A drone's battery box hangs between its splayed legs on two crosswise carriers. Design the carrier; both are alike, so 600 a year.

Take the middle of the box floor's underside as the datum. The floor is 249 mm wide where the load presses, and is held by an M4 screw, from above, 137 mm to each side.

At each end you bolt against a brace on the legs, with one M4 screw. It leaves the brace's inner face 172 mm from the middle and 17.9 mm above the datum. That face leans inward by 20 degrees toward the top, and the screw stands square to it.

Pack and ballast press down with 500 N in a full-thrust pull-up; you carry half. It hangs in the open, in rain and grit.

The carrier is a beam with two raised, leaning ends. Bending a bar to that angle at both ends would make the hole positions drift. Cut on edge from 10 mm plate by laser, the lean is exact and needs no tool.

The load of 250 N, spread over 249 mm between supports 344 mm apart, gives 125 x (172 - 62) = 13.7 N m in the middle. A bar 10 mm high and 10 wide has a section modulus of 167 mm³, so it sees 82 MPa; 6061-T6 yields near 276. At the box screws, where a 4.5 mm hole takes out metal, 125 x 35 = 4.4 N m gives 48 MPa.

The end tabs are 8 mm thick and lie flat on the braces. They meet the bar with a 4 mm radius inside and 12 mm outside. All four holes are drilled through the edge in a jig, after cutting. Brushed edges and anodising suit it to weather.

The model, in build123d:

```python
"""Box hanger."""

import math
from build123d import *

CLEAR = {2.5: 2.9, 3: 3.4, 4: 4.5, 5: 5.5}  # clearance holes by thread
SKID_X = 289
SKID_Z = 15
SPLAY = 20
BRACE_S = (141, 327)
BRACE_W = 11
CASE_TOP = 396
CASE_H = 92
CASE_T = 1.5
CASE_SCREW_X = 137
HANGER_H, HANGER_W, HANGER_T, HANGER_R, HANGER_TOP = 10, 10, 8, 4, 9  # bar, and the tabs at its ends
CASE_Z = CASE_TOP - CASE_H  # top of the floor
HANGER_Z = CASE_Z - CASE_T - HANGER_H
SIDES = (-1, 1)


def polar(radius, degrees, aside=0):
    """The point at that radius and angle, moved aside to the left."""
    c, s = math.cos(math.radians(degrees)), math.sin(math.radians(degrees))
    return radius * c - aside * s, radius * s + aside * c


def outline(points, plane=Plane.XY, corner=0):
    """A closed outline on that plane."""
    with BuildSketch(plane) as shape:
        with BuildLine():
            Polyline(*points, close=True)
        make_face()
        if corner:
            fillet(shape.vertices(), corner)
    return shape.sketch


def hanger_seat():
    """Where the right tab's screw leaves the brace; the hanger's underside is at 0."""
    return Vector(SKID_X, SKID_Z - HANGER_Z) + Vector(polar(BRACE_S[1], 90 + SPLAY, BRACE_W / 2))


def hanger_plan():
    """A bar on edge, with a tab at each end that leans along the legs."""
    inward, up, seat = Vector(polar(HANGER_T, 180 + SPLAY)), Vector(polar(1, 90 + SPLAY)), hanger_seat()
    level = lambda spot, z: spot + up * ((z - spot.Y) / up.Y)
    half = [level(seat, 0), seat + up * HANGER_TOP, seat + inward + up * HANGER_TOP, level(seat + inward, HANGER_H)]
    with BuildSketch() as plan:
        add(outline([(p.X, p.Y) for p in half] + [(-p.X, p.Y) for p in reversed(half)]))
        for z, radius in ((0, HANGER_R + HANGER_T), (HANGER_H, HANGER_R)):
            fillet(plan.vertices().filter_by(lambda v: abs(v.Y - z) < 0.01), radius)
        fillet(plan.vertices().filter_by(lambda v: v.Y > seat.Y), 2)
    return plan.sketch


def hanger_holes():
    """The mouths of the holes for the box's screws and the brace's, z pointing out of the metal."""
    seat = hanger_seat()
    return [Location(Plane((s * x, y, 0), z_dir=(s * u, v, 0))) for s in SIDES for x, y, (u, v) in ((CASE_SCREW_X, HANGER_H, (0, 1)), (seat.X, seat.Y, polar(1, SPLAY)))]


with BuildPart() as hanger:
    extrude(hanger_plan(), amount=HANGER_W / 2, both=True)
    with Locations(hanger_holes()):
        Hole(CLEAR[4] / 2, HANGER_H + 1)

result = hanger.part
```
